When a breaker opens on a short circuit, gas pressure throws each pole's contact carrier open. Two dampers a pole have to stop it before its rim strikes the case.

Each damper stands on a flat ledge of glass polyester, 12.8 mm wide and 21 mm high, beside the pole's side wall. The carrier's flat back arrives parallel to the ledge and should just meet the damper at its normal open position, 8 mm from the ledge. From there it may travel 2 mm further.

The two dampers together take 5.5 J in the worst case. The ledges should see no more than 3 kN each. In ordinary switching the blow is far lighter. The place is warm and some arc gas leaks past. Six go into every breaker, so 60,000 a year.

Each damper has 2.75 J to absorb within 2 mm. If the force rises evenly, that means 2 × 2.75 / 0.002 = 2.75 kN at the end, just inside what the ledge allows. So the pad has to be stiff, and to use most of its ledge.

Polyurethane of 95 Shore A suits: it stands a high pressure and damps the rebound. A block 11 × 20 mm has 217 mm² after its corners are rounded, so the peak is about 13 MPa. With the 8 mm thickness that the gap sets, it gives by about a quarter, or 2 mm. The exact stiffness has to be tested.

The outline leaves about 1 mm of the ledge free at both sides and below, for placing. The bulge under the worst blow needs more: squeezed from 8 to 6 mm, the pad keeps its volume, so its mean section grows from 217 to 289 mm², or by about 1.2 mm on every side. Toward the end it therefore presses on the pole's side wall and stiffens. The test of its stiffness has to be made beside such a wall, against the 2 mm and the 3 kN. It is a plain prism with 2 mm corners, cut from 8 mm sheet with a steel-rule die, which needs no mould. It is glued to the ledge, as nothing pulls on it.

The model, in OpenSCAD:

```openscad
// Carrier damper. Polyurethane of 95 Shore A, on which a cheek of the opening carrier lands. In a short circuit the two of a pole take 5.5 J, with 5.7 kN, in a quarter of their thickness.

$fn = 96;

POCKET_R = 2;
DAMPER_X = [16.2, 27.2];
DAMPER_Z = [130, 150];
DAMPER_T = 8;

width = DAMPER_X[1] - DAMPER_X[0];
height = DAMPER_Z[1] - DAMPER_Z[0];

// A rectangle with corners of radius r, centred on x.
module pane(width, height, r) {
    translate([-width / 2, 0])
        offset(r = r)
            translate([r, r])
                square([width - 2 * r, height - 2 * r]);
}

rotate([90, 0, 0])
    linear_extrude(DAMPER_T)
        pane(width, height, POCKET_R);
```
